- Joins the front housing of a rotary feedthrough to its rear cap and covers the moving seal between them.
- Datum: the front housing's shoulder, 0; the cap's shoulder faces it at 66.5 mm. Both shoulders are 58 mm across.
- Each neighbour enters by 8 mm: a register 54.92 in diameter and 2 long, then a relief, then an M54 × 1 external thread.
- Inside, a rim sweeps a circle of 25.7 mm radius about 36 mm from the datum.
- The cap passes on 412 N sideways, acting 63.7 mm from the datum, and 4 N m of torque. The joints are tightened to 65 N m, with anti-seize paste on the threads, as both neighbours are stainless steel too.
- Air inside and out; 300 °C bake.
- Yearly need: 300.

The sweeping rim sets the bore: 53 mm leaves 0.8 mm of clearance and is also close to the minor diameter of an M54 × 1 thread, so the threads are cut straight from it. With the outside flush at 58 mm, the wall is 2.5 mm.

Strength is no issue. At the front register, the thinnest ring at 1.5 mm, the bending stress is 412 × 63.7 / 3,666 mm³, about 7 MPa.

I turn it from 304 tube, which saves boring out a solid bar. Both mouths are alike: a 55 mm register centres the neighbour with 0.08 mm of play, the thread follows, and a 54.4 mm groove lets the threading tool run out. It holds only air, so there is no seal. Small 0.15 mm chamfers break the edges at the seams.

CAD program (CadQuery, mm):

```python
"""Barrel. The brief's datum, the front housing's shoulder, lies at z = 31.5 here; z runs toward the cap."""

import cadquery as cq

LEAD = 0.5
BARREL_D, BARREL_Z, CAP_Z, SEAM = 58, 31.5, 98, 0.15
THREAD_D = 54
REGISTER_D = 55
REGISTER_L = 2
SPIGOT_L = 8
BARREL_BORE, RUN_OUT_D, RUN_OUT_W = 53, 54.4, 2


def turned(*corners):
    """Revolves a half section, given as (diameter, z) corners, about z."""
    section = cq.Workplane("XZ").polyline([(d / 2, z) for d, z in corners]).close()
    return section.revolve(360, (0, 0), (0, 1))


mouth = [(BARREL_D, 0), (REGISTER_D, 0), (REGISTER_D, REGISTER_L + LEAD), (THREAD_D, REGISTER_L + 2 * LEAD),
         (THREAD_D, SPIGOT_L), (RUN_OUT_D, SPIGOT_L), (RUN_OUT_D, SPIGOT_L + RUN_OUT_W), (BARREL_BORE, SPIGOT_L + RUN_OUT_W)]
barrel = turned(*[(d, BARREL_Z + z) for d, z in mouth], *[(d, CAP_Z - z) for d, z in reversed(mouth)])
barrel = barrel.faces("<Z or >Z").edges().chamfer(SEAM)

result = barrel
```
